- Floor of a tabletop air pump unit, 900 g in all, shipped by parcel.
- Datum: table under the middle; y back, z up.
- At z 24 a band sits on it, 168.6 x 138.6, R33.3, with a rebate 1.05 in and 2.2 high.
- The top's 6 mm bosses end at z 62: (±52,−56), (−52,56), (48,56). Screws 2.9, from below.
- Four glued feet, 3 high.
- Front: air socket 55 x 11 at x −10, z 15.2; screws at (−42,−62), (22,−62), seat z 16.5.
- Right, z 15.5: M12 switch at y −16, M8 jack at y 13.
- Screw seats: valve plate (−17.5,−32), (34.5,−32), z 13.5; battery clamp (26,20), (26,55), z 26; pump (−38,8.5), (−38,59.5), (−20,59.5), z 25.6; board (−55.5,−22), (29.5,−44), (13,11), (47,11), z 45.5.
- Battery 68 x 19 at (37,37.5).
- Plug switch: 2.6 mm posts at (14.4,−52.3), (22.7,−52.3), seat z 12.6.
- 20,000 a year.

Pump, valve plate, battery and board stand on this piece, each at its own height, so one PC-ABS moulding with the seats grown from its floor replaces a stack of brackets. At 20,000 a year the mould is worth it.

Walls and floor are 2.2, and the sides lean 1.5 degrees. A lip 2 high enters the band's rebate with 0.15 of play and locates it.

The top's screws sit in four towers. They are hollow and cored from outside, with about 1.6 of wall at the top, so the mass at their roots stays small and a long driver reaches the screws from below. Each ends in a recess 1 deep that centres the top's boss. The board's pillars are hollow in the same way.

Low ribs fence the battery on all four sides, so that a dropped parcel doesn't shift it, and crossed ribs stand at the pump's screws. One slide forms the socket's window and another the two round ports. Eight slots of 2 x 18 in the floor let air through.

CAD program (FreeCAD, mm):

```python
"""Base."""

import math
import FreeCAD as App
import Part
from FreeCAD import Vector

DRAFT = 1
SOCKET, SOCKET_X, SOCKET_Z = (55, 11, 10), -10, 15.2
SOCKET_EAR_X = 32
SOCKET_EAR_Z = 7.5
SOCKET_SEAT_Z = 16.5
LATCH_X = 23.5
LATCH_PLAY = 0.3
LATCH_NOSE = 2.9
LATCH_TIP = SOCKET[2] + LATCH_PLAY + LATCH_NOSE
UNIT_L = 170
UNIT_W = 140
UNIT_R = 34
WALL, FOOT_H, SHELL_DRAFT = 2.2, 3, 1.5
BAND_Z = (24, 65)
SEAM_IN, LAP, LAP_H, LAP_PLAY = 0.7, 1.05, 2, 0.15
BASE_EDGE_R = 5
FLOOR_Z = FOOT_H + WALL
SWITCH_Y, JACK_Y, PORT_Z = -16, 13, 15.5
SWITCH_D, JACK_D = 12, 8  # M12 and M8 bushes
TOWERS, TOWER_Z = [(-52, -56), (52, -56), (-52, 56), (48, 56)], 62  # one stands off the pattern, so that the top seats one way only
VENTS = [(side * (74 - 4 * k), -25) for side in (-1, 1) for k in range(4)]
BOSS_D, PILOT_D, PILOT_L, CLEAR_D = 6, 2.3, 9, 3.3
POWER_Z = 45.5
POWER_SCREWS, PILLAR_D, PILLAR_Z = [(-55.5, -22), (29.5, -44), (13, 11), (47, 11)], 8, 36  # hollow pillars of the base carry the power board
PAD = (26, 14, 2)
VALVE = (28, 15, 16)
LINE_Z = [FLOOR_Z + PAD[2] + VALVE[2] / 2 + k * (VALVE[2] + PAD[2]) for k in range(2)]  # suction below, pressure above
PUMP_Y = 34
PUMP_Z = sum(LINE_Z) / 2
SLEEVE_X = -29
EAR_Y = 25.5
EAR_T = 4
EAR_W = 14
EAR_RIB = 9.6
EARS = [(-9, -EAR_Y), (-9, EAR_Y), (9, EAR_Y)]  # a pair at the pump's centre of mass, and a third against pitching
PUMP_SEAT_Z = PUMP_Z + 0.35 * EAR_T  # each washer head seats on its boss and squeezes the rubber ear by 15%
BANK_X = 8.5
BANK_Y = -19
BANK_Z = 19.5
BANK = (75, 14, 10)
PLATE_T = 1
PLATE_Z = BANK_Z - BANK[2] / 2 - PLATE_T
PLATE_SCREWS = [(BANK_X + x, -32) for x in (-26, 26)]
BATTERY, BATTERY_AT = (68, 19, 38), (37, 37.5)
CLAMP_X = 26
CLAMP_Z = 26
CLAMP_SCREW_Y = 17.5
DETECT, DETECT_POSTS, DETECT_POST = (13.3, 6.5, 5.3), (-4.15, 4.15), (2.6, 4)
DETECT_BUTTON = 0.9  # as the plug holds it: pressed in by 1.5, where it trips at 0.8 and bottoms at 2.1


def post(d, z0, z1, draft=0.6):
    """A round boss, or the pin that cores one: d across at z1, widening toward its root at z0."""
    root = d / 2 + abs(z1 - z0) * math.tan(math.radians(draft))
    return Part.makeCone(root, d / 2, abs(z1 - z0), Vector(0, 0, z0), Vector(0, 0, z1 - z0))


def pilot(d, mouth, floor):
    """The hole for a thread-forming screw, with its lead-in."""
    depth = mouth - floor
    r = d / 2 + 0.04
    down = Vector(0, 0, -1)
    lead_in = Part.makeCone(d / 2 + 0.4, r, 0.4, Vector(0, 0, mouth), down)
    shank = Part.makeCone(r, r - 0.009 * depth, depth - 0.4, Vector(0, 0, mouth - 0.4), down)
    return lead_in.fuse(shank)


def rectangle(length, width, r, z):
    """A centred rectangle at height z, with its corners rounded if r is not 0."""
    x, y = length / 2, width / 2
    if not r:
        return Part.makePolygon([Vector(x, y, z), Vector(-x, y, z), Vector(-x, -y, z), Vector(x, -y, z), Vector(x, y, z)])
    cx, cy = x - r, y - r
    up = Vector(0, 0, 1)
    return Part.Wire([
        Part.makeCircle(r, Vector(cx, cy, z), up, 0, 90),
        Part.makeLine(Vector(cx, y, z), Vector(-cx, y, z)),
        Part.makeCircle(r, Vector(-cx, cy, z), up, 90, 180),
        Part.makeLine(Vector(-x, cy, z), Vector(-x, -cy, z)),
        Part.makeCircle(r, Vector(-cx, -cy, z), up, 180, 270),
        Part.makeLine(Vector(-cx, -y, z), Vector(cx, -y, z)),
        Part.makeCircle(r, Vector(cx, -cy, z), up, 270, 360),
        Part.makeLine(Vector(x, -cy, z), Vector(x, cy, z)),
    ])


def slab(length, width, r, z0, z1, draft):
    """A rounded block that narrows from z0 to z1."""
    less = abs(z1 - z0) * math.tan(math.radians(draft))
    profiles = [rectangle(length - 2 * inset, width - 2 * inset, r - inset if r else 0, z) for z, inset in ((z0, 0), (z1, less))]
    return Part.makeLoft(profiles, True, True)


def rounded_end(block, radius):
    """The block with its bottom edges rounded."""
    bottom = min(e.CenterOfMass.z for e in block.Edges)
    return block.makeFillet(radius, [e for e in block.Edges if e.CenterOfMass.z < bottom + 0.01])


def at(points, shape):
    return [shape.translated(Vector(*p)) for p in points]


FRONT_Y = -UNIT_W / 2 + SEAM_IN - 0.3
SOCKET_PLACE = App.Placement(Vector(SOCKET_X, FRONT_Y, SOCKET_Z), App.Rotation(Vector(1, 0, 0), -90))


def shell(inset, z0, z1, draft):
    return slab(UNIT_L - 2 * inset, UNIT_W - 2 * inset, UNIT_R - inset, z0, z1, draft)


def lip(z0, z1, wall=WALL):
    """The inner half of a wall, which goes on into the band."""
    return shell(SEAM_IN + LAP + LAP_PLAY, z0, z1, DRAFT).cut(shell(SEAM_IN + wall, z0, z1, -DRAFT))


SIDE_PORTS = [(SWITCH_Y, SWITCH_D), (JACK_Y, JACK_D)]
SOCKET_SCREWS = [(SOCKET_X + side * SOCKET_EAR_X, FRONT_Y + SOCKET_EAR_Z) for side in (-1, 1)]
PUMP_SCREWS = [(SLEEVE_X + x, PUMP_Y + y) for x, y in EARS]
CLAMP_SCREWS = [(CLAMP_X, BATTERY_AT[1] + side * CLAMP_SCREW_Y) for side in (-1, 1)]
DETECT_AT = (SOCKET_X + LATCH_X + 5, FRONT_Y + LATCH_TIP + DETECT_BUTTON + DETECT[1] / 2, SOCKET_Z - DETECT[2] / 2)
DETECT_SEATS = [(DETECT_AT[0] + x, DETECT_AT[1]) for x in DETECT_POSTS]


def base_windows():
    """What the two side cores form."""
    length, high, _ = SOCKET
    socket = slab(length + 0.6, high + 0.6, 3.3, -1, WALL + 1.2, 0.6).transformed(SOCKET_PLACE.toMatrix())
    ports = []
    for y, d in SIDE_PORTS:
        place = App.Placement(Vector(UNIT_L / 2, y, PORT_Z), App.Rotation(Vector(0, 1, 0), -90))
        ports.append(post(d + 0.3, 0, WALL + 1.6).transformed(place.toMatrix()))
    return socket, ports


rim = BAND_Z[0]
outside = rounded_end(shell(SEAM_IN, rim, FOOT_H, SHELL_DRAFT), BASE_EDGE_R)
room = rounded_end(shell(SEAM_IN + WALL, rim, FLOOR_Z, SHELL_DRAFT), BASE_EDGE_R - WALL)
root = FLOOR_Z - 0.5
seats = [(SOCKET_SCREWS, SOCKET_SEAT_Z), (PLATE_SCREWS, PLATE_Z), (PUMP_SCREWS, PUMP_SEAT_Z), (CLAMP_SCREWS, CLAMP_Z)]
features = [lip(rim, rim + LAP_H), *at(TOWERS, post(9.4, root, TOWER_Z + 1))]
features += [boss for points, z in seats for boss in at(points, post(BOSS_D, root, z))]
features += at(POWER_SCREWS, post(PILLAR_D, root, PILLAR_Z)) + at(POWER_SCREWS, post(BOSS_D, PILLAR_Z, POWER_Z))
features += at([(x, BANK_Y + 4) for x, _ in PLATE_SCREWS], slab(10, 1.4, 0, root, PLATE_Z, DRAFT))
features += at(DETECT_SEATS, post(BOSS_D - 0.4, root, DETECT_AT[2]))
features += [rib for size in ((EAR_W, 1.2), (1.2, EAR_RIB)) for rib in at(PUMP_SCREWS, slab(*size, 0, PUMP_Z - EAR_T / 2, root, -0.6))]
features += at([(BATTERY_AT[0] + side * (BATTERY[0] / 2 + 2.6), BATTERY_AT[1] + 3) for side in (-1, 1)], slab(4, 1.4, 0, root, FLOOR_Z + 5, DRAFT))
features += at([(BATTERY_AT[0] + side * (BATTERY[0] / 2 + 0.9), BATTERY_AT[1] + 3) for side in (-1, 1)], slab(1.4, 8, 0, root, FLOOR_Z + 5, DRAFT))
features += at([(BATTERY_AT[0] + dx, BATTERY_AT[1] + side * (BATTERY[1] / 2 + 0.9)) for dx in (-24, 4) for side in (-1, 1)], slab(10, 1.4, 0, root, FLOOR_Z + 5, DRAFT))
holes = at(TOWERS, post(6.2, FOOT_H, TOWER_Z - WALL)) + at(TOWERS, post(CLEAR_D, TOWER_Z - WALL, TOWER_Z)) + at(TOWERS, post(BOSS_D + 0.3, TOWER_Z + 1, TOWER_Z, 10))
holes += [hole for points, z in seats for hole in at(points, pilot(PILOT_D, z, max(z - 11, FLOOR_Z - 0.8)))]
holes += at(POWER_SCREWS, post(PILLAR_D - 3.4, FOOT_H, PILLAR_Z - 1.7)) + at(POWER_SCREWS, pilot(PILOT_D, POWER_Z, POWER_Z - PILOT_L))
holes += at(DETECT_SEATS, post(DETECT_POST[0] + 0.1, DETECT_AT[2], FLOOR_Z + 1))
holes += at(VENTS, slab(2, 18, 0.9, FOOT_H, FLOOR_Z, 3))
socket, ports = base_windows()
base = outside.cut(room)
base = base.multiFuse(features).removeSplitter()
base = base.cut([*holes, socket, *ports])

result = base
Part.show(result)
```
